- Drives the steering wheel gear of a small outboard from a gearmotor, and slips when the leg is struck.
- Datum: underside of the motor's hub; heights upward.
- Meshes at 45 mm centre distance with an acetal wheel of 54 teeth, module 1.25, 20 degrees, from 9 to 33 mm.
- Sits on the motor's hub, 15 mm across, which reaches from 8 to 29 mm. A tolerance ring from 12.5 to 24.5 mm grips it there and slips at 5.5 to 7.5 N m.
- The upper end runs in a 15 x 24 x 5 mm ball bearing whose lower face is at 35 mm.
- Carries an 8 x 3 mm magnet in its top, under an angle sensor.
- Turns about 300 degrees in all, greased, in a damp housing near salt water.
- 60 a year.

A centre distance of 45 mm with 54 teeth of module 1.25 leaves 18 teeth for the pinion. It is turned and hobbed from 316 bar: the housing is damp, and the bore under the teeth leaves too little wall for a plastic.

The largest torque is the ring's 7.5 N m, so the teeth see 7.5 / 0.01125 = 667 N. Over 24 mm of face that is roughly 70 MPa at the root. The thin rim under the teeth may nearly double it, which 316 still carries. The teeth are 26 mm long and overlap the wheel by 1 mm at each end, so small errors in height cost no contact.

The 15 mm bore runs from 8 to 30 mm, 1 mm past the hub. It leaves 2.2 mm under the tooth roots. A lead-in of 0.6 mm helps the ring's waves in.

Above the teeth, a 17 mm shoulder meets the bearing's inner ring at 35 mm. The journal is 14.985 mm, a sliding fit, and ends at 43 mm. The 8 mm bore through it takes the magnet.

The part in build123d (millimetres):

```python
"""Pinion."""

import math
from build123d import *

SHEET = 3.04
GEAR_FLOOR = 786
MODULE = 1.25
PINION_TEETH = 18
BACKLASH = 0.1
MOTOR_SHAFT = 8
BRIDGE_CLEAR = 36
BRIDGE_Z = GEAR_FLOOR + SHEET
PINION_BEARING = (15, 24, 5)
G6 = 0.015
LEAD_IN = 0.6
PINION_Z = BRIDGE_Z + 1
PINION_L = 43
PINION_HUB = 8
PINION_FACE = 26
CLUTCH_D = 15
CLUTCH_L = 29


def line_through(rows, close=False):
    """A wire of straights through rows (u, v, corner radius)."""
    points, edges, count = [Vector(r[0], r[1]) for r in rows], [], len(rows)
    corners = []
    for k, (p, row) in enumerate(zip(points, rows)):
        radius = row[2] if len(row) > 2 and (close or 0 < k < count - 1) else 0
        if not radius:
            corners.append((p, None, p))
            continue
        a, b = (points[k - 1] - p).normalized(), (points[(k + 1) % count] - p).normalized()
        half = math.radians(a.get_angle(b)) / 2
        corners.append((p + a * radius / math.tan(half), p + (a + b).normalized() * radius * (1 / math.sin(half) - 1), p + b * radius / math.tan(half)))
    for k, (start, middle, end) in enumerate(corners):
        if middle is not None:
            edges.append(Edge.make_three_point_arc(start, middle, end))
        if (close or k < count - 1) and (corners[(k + 1) % count][0] - end).length > 1e-6:
            edges.append(Edge.make_line(end, corners[(k + 1) % count][0]))
    return Wire(edges)


def outline(rows, grow=0):
    """The face inside rows (u, v, corner radius), grown all round by grow."""
    area = sum(a[0] * b[1] - b[0] * a[1] for a, b in zip(rows, rows[1:] + rows[:1]))
    rows = rows if area > 0 else rows[::-1]
    moved = []
    for before, row, after in zip(rows[-1:] + rows[:-1], rows, rows[1:] + rows[:1]):
        a, b = (Vector(row[:2]) - Vector(before[:2])).normalized(), (Vector(after[:2]) - Vector(row[:2])).normalized()
        p = Vector(row[:2]) + Vector(a.Y + b.Y, -a.X - b.X) * (grow / (1 + a.dot(b)))
        radius = row[2] if len(row) > 2 else 0
        moved.append((p.X, p.Y, radius and radius + math.copysign(1, a.cross(b).Z) * grow))
    return Face(line_through(moved, close=True))


def polar(radius, angle):
    return radius * math.cos(math.radians(angle)), radius * math.sin(math.radians(angle))


def turned(rows, mode=Mode.ADD):
    """Revolves rows (radius, z, corner radius) about z."""
    revolve(Plane.XZ * outline(rows), Axis.Z, mode=mode)


def boss(at, along, d, length, mode=Mode.ADD):
    add(Solid.make_cylinder(d / 2, length, Plane(at, z_dir=along)), mode=mode)


def hole(at, along, d, depth):
    boss(at, along, d, depth, Mode.SUBTRACT)


def seat(at, along, d, depth, lead=LEAD_IN):
    """A bore with a lead-in."""
    hole(at, along, d, depth)
    add(Solid.make_cone(d / 2 + lead, d / 2, lead, Plane(at, z_dir=along)), mode=Mode.SUBTRACT)


def toothed(teeth):
    """An involute spur wheel's outline, with a tooth on +x."""
    pitch, pressure = MODULE * teeth / 2, math.radians(20)
    base, root, tip = pitch * math.cos(pressure), pitch - 1.25 * MODULE, pitch + MODULE
    involute = lambda a: math.tan(a) - a
    half = lambda r: math.degrees((math.pi * MODULE / 2 - BACKLASH) / (2 * pitch) + involute(pressure) - involute(math.acos(min(base / r, 1))))
    start, edges = max(base, root), []
    radii = [start, (start + tip) / 2, tip]
    for k in range(teeth):
        mid, step = 360 * k / teeth, 360 / teeth
        for side in (-1, 1):
            edges.append(Edge.make_three_point_arc(*[polar(r, mid + side * half(r)) for r in radii]))
            if root < base:
                edges.append(Edge.make_line(polar(root, mid + side * half(root)), polar(base, mid + side * half(base))))
        edges.append(Edge.make_three_point_arc(*[polar(tip, mid + s * half(tip)) for s in (-1, 0, 1)]))
        edges.append(Edge.make_three_point_arc(polar(root, mid + half(root)), polar(root, mid + step / 2), polar(root, mid + step - half(root))))
    return Face(Wire(edges))


Z = Vector(0, 0, 1)
JOURNAL_R, PINION_SHOULDER = (PINION_BEARING[0] - G6) / 2, BRIDGE_Z + BRIDGE_CLEAR - PINION_Z
PINION_JOURNAL = [(8.5, PINION_HUB + PINION_FACE), (8.5, PINION_SHOULDER), (JOURNAL_R, PINION_SHOULDER), (JOURNAL_R, PINION_L - 0.5), (JOURNAL_R - 0.5, PINION_L)]
CLUTCH_ROOM = CLUTCH_L + 1

with BuildPart() as part:
    extrude(Plane.XY.offset(PINION_HUB) * toothed(PINION_TEETH), PINION_FACE, dir=Z)
    turned([(0, PINION_HUB + PINION_FACE), *PINION_JOURNAL, (0, PINION_L)])
    hole((0, 0, 0), Z, MOTOR_SHAFT, PINION_L)
    seat((0, 0, PINION_HUB), Z, CLUTCH_D, CLUTCH_ROOM - PINION_HUB)

result = part.part
```
